This piece holds the fixed end pins of a scissor lift: two stand on the chassis and two hang, upside down, under the platform. 400 a year, all alike. Measure from the pin's centre.
- Seat: a flat face 54 mm away. On the chassis it is a cross tube 60 mm wide along the machine; above, it is the platform's underside.
- Pin: runs in a turned steel boss, 40 mm outside and at least 48 mm long, which passes through the bracket and must stand at least 4 mm proud on both sides.
- Buffer: on the chassis pair, a 30 mm rubber buffer with a 10 mm push-in stem for a 3 mm wall. Its seat is 26 mm from the pin on the side away from the base, and 32 mm along toward the machine's middle.
- Load: 4 kN toward the seat or 2 kN away from it. On the chassis pair the scissor arm runs on the pin beside the bracket, so the load acts 50 mm outward from the bracket's middle.
- Humid greenhouse.

The seat is 54 mm from the pin on one side and the buffer 26 mm on the other, which makes 80 mm in all. The boss leaves 48 - 2 x 4 = 40 mm of width. An 80 x 40 x 3 hollow section in S355 is exactly that, so the bracket is a sawn length with holes and needs no folding or welding of its own.

- Length is 105 mm. It spans the 60 mm cross tube and leaves metal beyond the buffer.
- The 40.25 mm hole through both side walls lets the boss slide in before welding. Two walls hold it square.
- Beside that hole, 3 x 64.75 = 194 mm² remain in each side wall. The walls' middles are 37 mm apart and the load acts 50 mm off the bracket's middle, so the wall nearer the arm takes 4,000 x (50 + 18.5) / 37 = 7,400 N: 7,400 / 194 = 38 MPa. S355 yields at 355 MPa.
- A 10 mm hole in the 3 mm top wall takes the buffer's stem. In the platform's pair it stays empty, so one piece serves all four places.

The model, in CadQuery:

```python
"""Pivot bracket."""

import cadquery as cq
from math import asin, cos, degrees, radians

ARM_SPAN = 1750
ARM_BOX = (40, 80, 3)
HALF_ARM = ARM_SPAN / 2
ARM_H = ARM_BOX[1]
STAGE_RISE = 85
FOLDED = degrees(asin(STAGE_RISE / ARM_SPAN))
PIVOT_Y = HALF_ARM * cos(radians(FOLDED))
BOSS_HOLE = 40.25
BRACKET_L, BRACKET_EDGE = 105, 26
PAD_HOLE = 10
PAD_Y = -842


def box_radius(wall):
    return 1.6 * wall


def box_section(width, height, wall, length):
    """EN 10219 hollow section."""
    outer = cq.Workplane("XY").box(width, length, height).edges("|Y").fillet(box_radius(wall))
    inner = (
        cq.Workplane("XY")
        .box(width - 2 * wall, length, height - 2 * wall)
        .edges("|Y")
        .fillet(box_radius(wall) - wall)
    )
    return outer.cut(inner)


def make_pivot_bracket():
    """Stands on the chassis and hangs under the deck, at the pinned end of the stack."""
    boss_hole = cq.Workplane("YZ").circle(BOSS_HOLE / 2).extrude(ARM_BOX[0], both=True)
    pad_hole = (
        cq.Workplane("XY", origin=(0, PAD_Y + PIVOT_Y, 0))
        .circle(PAD_HOLE / 2)
        .extrude(ARM_H)
    )
    return (
        box_section(*ARM_BOX, BRACKET_L)
        .translate((0, 0, BRACKET_EDGE - ARM_H / 2))
        .cut(boss_hole)
        .cut(pad_hole)
    )


result = make_pivot_bracket()
```
